- Job: one of two side members of a tracked carrier's frame. It carries the load deck and ties the front wheels to the rest of the machine.
- Datum: the rear cross tube's axis. That tube and the front one are 42 mm round, 1,000 mm apart, and both lie at the rail's mid-height.
- A stiff tower is welded to the rail's inner face from 30 to 383 mm; ahead of that the rail works alone.
- The deck lies on top from 388 to 982 mm, 20 mm above the datum.
- Room across: 53 mm, between the tower and the front wheels' pivots.
- Worst load: 2,400 N upward at the front tube, while 667 N of payload presses down at 689 mm.
- Mud, rain and wading. 50 a year.

The critical section is where the tower ends. The lift gives 2,400 x 617 mm = 1,480 N m there, and the payload takes off about 200.

I choose square tube, 40 x 40 x 3, in S355. Its section modulus is about 4,700 mm³, so the stress is near 270 MPa, three quarters of yield. A 2 mm wall would bring it to the yield point. The 40 mm height puts the top face exactly under the deck, and the flat inner face suits the tower's welds.

The tube is sawn to 978 mm. Both ends are coped to the 42 mm cross tubes with a hole saw, so each end wraps the tube and the weld runs round a close joint. At mid-height the rail touches the tubes 958 mm apart. It has no holes; everything else is welded on.

CAD program (build123d, mm):

```python
"""Deck rail, along z. The origin is midway between the cross tubes: the rear tube's axis, the brief's datum, is at z = -500."""

from build123d import *

WHEELBASE = 1000
PIPE_D = 42
RAIL = 40
RAIL_SETBACK = 11
RAIL_WALL = 3  # ahead of the tower the rails alone bear the tracks' lift on the deck-end wheels


def box_section(w, h, wall):
    with BuildSketch() as section:
        RectangleRounded(w, h, 2 * wall)
        RectangleRounded(w - 2 * wall, h - 2 * wall, wall, mode=Mode.SUBTRACT)
    return section.sketch


with BuildPart() as rail:
    extrude(box_section(RAIL, RAIL, RAIL_WALL), WHEELBASE / 2 - RAIL_SETBACK, both=True)
    with Locations((0, 0, -WHEELBASE / 2), (0, 0, WHEELBASE / 2)):
        Cylinder(PIPE_D / 2, RAIL, rotation=(90, 0, 0), mode=Mode.SUBTRACT)  # coped to the cross tubes

result = rail.part
```
